At the lower end of a mower jack's lifting screw, this part joins the screw to a 5 mm hanger plate below and stops the screw from turning. The screw ends in a 20 mm spigot, 30 mm long, under a 29 mm shoulder that stands 39 mm above the plate, and an 8 x 40 mm spring pin is to cross it 17 mm below that shoulder; the plate comes up on four M8 x 16 bolts on a 70 mm circle, a bellows cuff of 34 mm bore and 7 mm length seals round the top, and a sensor flag, 18 mm wide and 3 mm thick, stands upright from 42.5 mm off the axis, midway between two bolts. A snag pulls down with 1,650 N, drag adds 290 N sideways, everything is splashed with mud, and the yearly need is 400.

Screw, cuff and bolt circle share one axis, so the foot is turned from S235, which also welds well to the flag. Bare, it would rust in the mud, so it is painted after welding, with the bore and the holes masked.

The flange is 93 mm across, just enough to reach the flag's outer corners, and 13 mm thick. The bolts reach 11 mm past the plate, all of it in thread. Above the flange, a 42 mm hub surrounds the spigot and just covers the 40 mm pin. The top 7 mm is turned to 34 mm for the bellows.

Pulling down loads the pin. Between its tapered ends it bears on about 8 mm of each wall of the hub, so 1,650 N on 2 × 8 × 8 mm is 13 MPa. Pushing up goes straight from the hub's top face into the screw's shoulder.

The pin's hole lies 22 mm above the base, clear of the flange, so the pin can be driven in from the side. Bolt and pin holes are drilled in a jig.

The part in CadQuery (millimetres):

```python
"""Jack foot. z = 0 is its base, on the hanger plate; the screw's shoulder rests on its top, at z = 39."""

import cadquery as cq

JACK_R = 46.5
BUSH_D = 34
FOOT_FLANGE = 13
FOOT_HUB_R = 21
FOOT_HUB = 32
FOOT_TOP = 39
FOOT_CIRCLE = 35
FOOT_BOLT_D = 8  # M8, tapped through the flange
PIN_Z = 22
SPIGOT = (20, 30)
PIN_ANGLE = 40
SPRING_PIN_D = 8  # nominal diameter: that of the drilled hole

FOOT_OUTSIDE = [
    (BUSH_D / 2 - 0.5, FOOT_TOP),
    (BUSH_D / 2, FOOT_TOP - 0.5),
    (BUSH_D / 2, FOOT_HUB),
    (FOOT_HUB_R, FOOT_HUB),
    (FOOT_HUB_R, FOOT_FLANGE),
    (JACK_R - 0.5, FOOT_FLANGE),
    (JACK_R, FOOT_FLANGE - 0.5),
    (JACK_R, 0),
]
FOOT_INSIDE = [
    (SPIGOT[0] / 2 + 0.8, FOOT_TOP),
    (SPIGOT[0] / 2 + 0.01, FOOT_TOP - 0.8),
    (SPIGOT[0] / 2 + 0.01, 0),
]

foot_bolts = (
    cq.Workplane("XY", origin=(0, 0, -1))
    .polarArray(FOOT_CIRCLE, 45, 360, 4)
    .circle(FOOT_BOLT_D / 2)
    .extrude(FOOT_FLANGE + 2)
)

spring_pin = (
    cq.Workplane("YZ", origin=(0, 0, PIN_Z))
    .circle(SPRING_PIN_D / 2)
    .extrude(FOOT_HUB_R + 1, both=True)
    .rotate((0, 0, 0), (0, 0, 1), PIN_ANGLE)
)

foot = (
    cq.Workplane("XZ")
    .polyline(FOOT_OUTSIDE + FOOT_INSIDE[::-1])
    .close()
    .revolve(360, (0, 0, 0), (0, 1, 0))
    .cut(foot_bolts)
    .cut(spring_pin)
)

result = foot
```
